This hub sits on the end of the motor shaft in a robot's wrist joint and does two jobs: it carries the motor's magnetic ring, and it holds a bearing that steadies a Ø12 tube on the axis.

Datum is the shaft's shoulder, Ø16 with its edge chamfered by 0.2 mm. Above it the shaft is ground to Ø14.98 and ends at 3.2 mm, with a chamfer of 0.3 mm. The shaft's bore is Ø13. The bearing, 12 × 18 × 4 mm, lies from 3.5 to 7.5 mm. The magnetic ring is Ø30 outside, 22.03 inside and 2 mm thick, with its top at 7.5 mm. A circuit board with the ring's reader begins at 8.8 mm.

It turns at up to 3,030 rpm, and the ring must run true. For service the hub has to come off again; below it a Ø24 nut ends 0.3 mm under the datum. 150 a year.

Everything here depends on three diameters running true to each other: the bore, the bearing's seat and the ring's seat. So the hub is one turned piece, and all three are cut in one chucking.

The bore is 14.96 mm, a press of 0.02 on the shaft, which carries the light ring without key or screw. The bearing's seat is 17.99 mm and 4 mm deep, a press of 0.01. The ring sits on a boss of Ø22 with 0.03 mm of play for adhesive. Between the two seats 2 mm of wall remains.

The bore's lower chamfer is only 0.1 mm. It opens the bore to Ø15.16, and the shoulder is flat only to Ø15.6, so the hub stands on a land 0.22 mm wide. A chamfer of 0.3 mm would leave 0.02 mm, too little to keep the ring square and at its height. The chamfer on the shaft's end leads the hub on. I ask the shaft's designer for an inner corner at the shoulder no rounder than 0.1 mm, so that the hub seats.

Under the ring I leave a rim of Ø30, 2 mm thick. It supports the ring's whole width, and its underside, 3.5 mm above the shoulder, gives a puller something to grip. The puller must push on the shaft's end, which the bearing covers, so the bearing is drawn out first and replaced, and a disc of Ø14.5 is laid on the shaft's end for the puller's screw.

Free-cutting steel turns cleanly to these fits. The hub is blackened, which hardly changes its size.

The model, in CadQuery:

```python
"""Small encoder hub. It stands on the shaft's shoulder, which lies at z = 19.2; z = 0 is the joint's own origin."""

import math
import cadquery as cq

TIGHT = 0.01
SEAT_FIT = 0.02
END_PLAY = 0.3
ENCODER_GAP = 1.3
ENCODER_T = 2
POLE_PAIR = 2.56

bearing = (17, 26, 5)
floor = 11
star_t = 1.8
pin_z = 15
standoffs = (17, 12, 12)
pole_pairs = (32, 32)
steady = (12, 18, 4)
friction = (24, 0.8)
nut = (24, 2.2)

board_z = floor + standoffs[0]

# Height of the flats of the rotor shaft's two ends above the axis
shaft_flat = bearing[0] / 2 - 1
nose_d = 2 * shaft_flat - SEAT_FIT

# Of the master track on the motor's ring
track_radius = pole_pairs[0] * POLE_PAIR / (2 * math.pi)

# Pressed on the rotor shaft, with a rim for a puller. It carries the motor's ring, and the bearing that steadies the hollow shaft.
low = pin_z + star_t / 2 + friction[1] + nut[1] + END_PLAY  # the shoulder that the hub stands on
top = board_z - ENCODER_GAP
steady_z = top - steady[2]
bore = nose_d / 2 - TIGHT
seat = (steady[1] - TIGHT) / 2
rim = round(2 * track_radius) / 2 + 2

corners = [
    (bore, low),
    (rim - 4, low),
    (rim - 4, top - ENCODER_T - 2),
    (rim, top - ENCODER_T - 2),
    (rim, top - ENCODER_T),
    (rim - 4, top - ENCODER_T),
    (rim - 4, top),
    (seat, top),
    (seat, steady_z),
    (bore, steady_z),
]

hub = cq.Workplane("XZ").polyline(corners).close().revolve(360, (0, 0, 0), (0, 1, 0))
hub = hub.faces(">Z").edges("%CIRCLE").chamfer(0.3)
# The bore's lower chamfer is small, so that a land is left on the shaft's shoulder
hub = hub.faces("<Z").edges("%CIRCLE").edges(cq.selectors.RadiusNthSelector(0)).chamfer(0.1)

result = hub
```
